Input gear of a drilling head whose front half is often lifted off. Heights are from the rear face of its first bearing.

- Bearings: two 15 × 28 × 7 mm with a 7 mm spacer, from 0 to 21 mm, held by a 15 mm shaft circlip at the rear.
- It drives two 32-tooth wheels, module 0.7, 20°, 10 mm wide, at heights 28 to 38 and 21 mm from its axis.
- Drive comes from a male spline of 12 involute teeth, module 0.7, 20°, profile shift +0.3, cut short to 9.8 mm over the tips, filling heights 1 to 10. The ends of its teeth are pointed. It pulls out rearward and must re-enter unseen.
- 2.2 N m, up to 2,400 rpm.
- Other shafts turn from height 39.5 on.
- The cover's hole at the rear is 25 mm across.
- Paste and dirt collect in the coupling. Make 120 a year.

Centre distance fixes the teeth: 21 = 0.35 × (32 + z), so z = 28. Each wheel takes 1.1 N m at 9.8 mm, or 112 N, about 46 MPa at the root of a 10 mm face. Wear matters more than strength, so the steel is 16MnCr5, case-hardened.

Gear and shaft are one piece. The tooth roots, at 17.85 mm, leave no useful wall round a separate 15 mm shaft. A 17 mm neck between them is the bearing's shoulder and lies below the roots, so the hob runs out freely.

The spline's socket opens in the rear end, inside the bearing seat, which saves length. It is broached 15 mm deep, and an 8 mm bore goes on another 7 mm for the chips. Countersinks point the ends of its teeth, so they turn the spline into phase.

The tail stands 3 mm behind the first bearing and carries the circlip groove. The 15.012 mm seat is ground for a light press.

The part in build123d (millimetres):

```python
"""Central gear."""

from math import acos, cos, degrees, pi, radians, sin, tan
from build123d import *

TIGHT = 0.012
EDGE = 0.5  # edge breaks and lead-ins
MOUTH = 0.3  # lead-in of small holes
SPLINE_TEETH = 12
SPLINE_SHIFT = 0.3
SPLINE_PLAY = 0.08
SOCKET_PILOT, SOCKET_D, SOCKET_ROOT_D = 8, 9.9, 10.3
SOCKET_L, CHIP_ROOM = 15, 7  # broached blind; the pilot goes on for the chips
POINTING_R, POINTING_D = 4.5, 3.6  # a countersink in each gap points the teeth's ends, so that they turn each other into phase
B6902 = (15, 28, 7, 19.2)
SHAFT_D = 15
SPACER_H = 7
MODULE = 0.7
CENTRAL_TEETH = 28
BACKLASH = 0.05  # off each gear's teeth
FACE1 = 10
RELIEF_W = 1
RELIEF_DEEP = 0.2
CENTRAL_TAIL, CENTRAL_NECK_D, CENTRAL_NECK = 3, 17, 7
CENTRAL_SPAN = 2 * B6902[2] + SPACER_H
SHAFT_CLIP_D = 14.3
SHAFT_CLIP_GROOVE = 1.1


def polar(radius, angle):
    return radius * cos(radians(angle)), radius * sin(radians(angle))


def circle_of(radius, count, first=0):
    return [polar(radius, first + 360 / count * k) for k in range(count)]


def turned(points):
    """The half section of a round piece, from (diameter, z) corners."""
    with BuildSketch(Plane.XZ) as section:
        Polygon(*[(d / 2, z) for d, z in points], align=None)
    return section.sketch


def drilled(d, depth, core=None, core_depth=None, mouth=MOUTH):
    """A blind hole down from z = 0: chamfer, thread or reamed length, and the drill's length and 140 degree point."""
    core, core_depth = core or d, core_depth or depth
    steps = [(d, -depth), (core, -depth)] if core_depth > depth else []
    with BuildPart(mode=Mode.PRIVATE) as hole:
        revolve(turned([(0, 0), (d + 2 * mouth, 0), (d, -mouth), *steps, (core, -core_depth), (0, -core_depth - core / 2 * tan(radians(20)))]), Axis.Z)
    return hole.part


def bottom(points, z):
    return [Pos(x, y, z) * Rot(180, 0, 0) for x, y in points]


def gear_outline(teeth, shift=0, thinner=BACKLASH, tip_d=None, crown_d=None):
    """Involute teeth of 20 degrees with round roots, the first tooth on +X. Stub teeth end at tip_d, and may be rounded over to crown_d."""
    pitch = MODULE * teeth / 2
    base, middle = pitch * cos(radians(20)), pitch + shift * MODULE
    tip, root = tip_d / 2 if tip_d else middle + MODULE, middle - 1.25 * MODULE
    thickness = MODULE * (pi / 2 + 2 * shift * tan(radians(20))) - thinner
    involute = lambda r: tan(acos(base / r)) - acos(base / r)
    half = lambda r: degrees(thickness / (2 * pitch) + involute(pitch) - involute(r))
    step = 360 / teeth
    with BuildSketch() as outline:
        with BuildLine():
            for k in range(teeth):
                at = k * step
                for side in (-1, 1):
                    ThreePointArc(*[polar(r, at + side * half(r)) for r in (base, middle, tip)])
                ThreePointArc(polar(tip, at - half(tip)), polar(crown_d / 2 if crown_d else tip, at), polar(tip, at + half(tip)))
                ThreePointArc(polar(base, at + half(base)), polar(root, at + step / 2), polar(base, at + step - half(base)))
        make_face()
    return outline.sketch


def socket_outline():
    """The spline's socket, its roots rounded for the quench."""
    with BuildSketch() as outline:
        add(gear_outline(SPLINE_TEETH, SPLINE_SHIFT, BACKLASH - SPLINE_PLAY, SOCKET_D, SOCKET_ROOT_D))
        Circle(SOCKET_PILOT / 2)
    return outline.sketch


SOCKET_GAPS = circle_of(POINTING_R, SPLINE_TEETH)


def pointing():
    with BuildPart(mode=Mode.PRIVATE) as cone:
        revolve(turned([(0, 0), (POINTING_D, 0), (0, -POINTING_D / 2)]), Axis.Z)
    return cone.part


def spline_socket():
    """The room for a spline, down from z = 0."""
    with BuildPart(mode=Mode.PRIVATE) as socket:
        extrude(socket_outline(), SOCKET_L, dir=(0, 0, -1))
        add(drilled(SOCKET_PILOT, SOCKET_L + CHIP_ROOM))
        with Locations(*SOCKET_GAPS):
            add(pointing())
    return socket.part


def groove(d, floor, z0, z1):
    return [(d, z0), (floor, z0), (floor, z1), (d, z1)]


def start(d, z, size=EDGE):
    """An outside edge, broken, where a diameter begins."""
    return [(d - 2 * size, z), (d, z + size)]


def round_piece(outside, inside):
    """The half section between an outside and an inside line."""
    return turned([*outside, *inside[::-1]])


CENTRAL_TEETH_Z = CENTRAL_SPAN + CENTRAL_NECK
CENTRAL_OUTSIDE = [*start(SHAFT_D + TIGHT, -CENTRAL_TAIL), (SHAFT_D + TIGHT, CENTRAL_SPAN), (CENTRAL_NECK_D, CENTRAL_SPAN), (CENTRAL_NECK_D, CENTRAL_TEETH_Z)]
CENTRAL_GROOVES = [(SHAFT_CLIP_D, -SHAFT_CLIP_GROOVE, 0), (SHAFT_D - 2 * RELIEF_DEEP, CENTRAL_SPAN - RELIEF_W, CENTRAL_SPAN)]


def solid_piece(outside):
    return round_piece(outside, [(0, outside[0][1]), (0, outside[-1][1])])


def outside_groove(floor, z0, z1):
    return turned(groove(floor + 6, floor, z0, z1))


with BuildPart() as gear:
    revolve(solid_piece(CENTRAL_OUTSIDE), Axis.Z)
    for cut in CENTRAL_GROOVES:
        revolve(outside_groove(*cut), Axis.Z, mode=Mode.SUBTRACT)
    extrude(Pos(0, 0, CENTRAL_TEETH_Z) * gear_outline(CENTRAL_TEETH), FACE1, dir=(0, 0, 1))
    with Locations(*bottom([(0, 0)], -CENTRAL_TAIL)):
        add(spline_socket(), mode=Mode.SUBTRACT)

result = gear.part
```
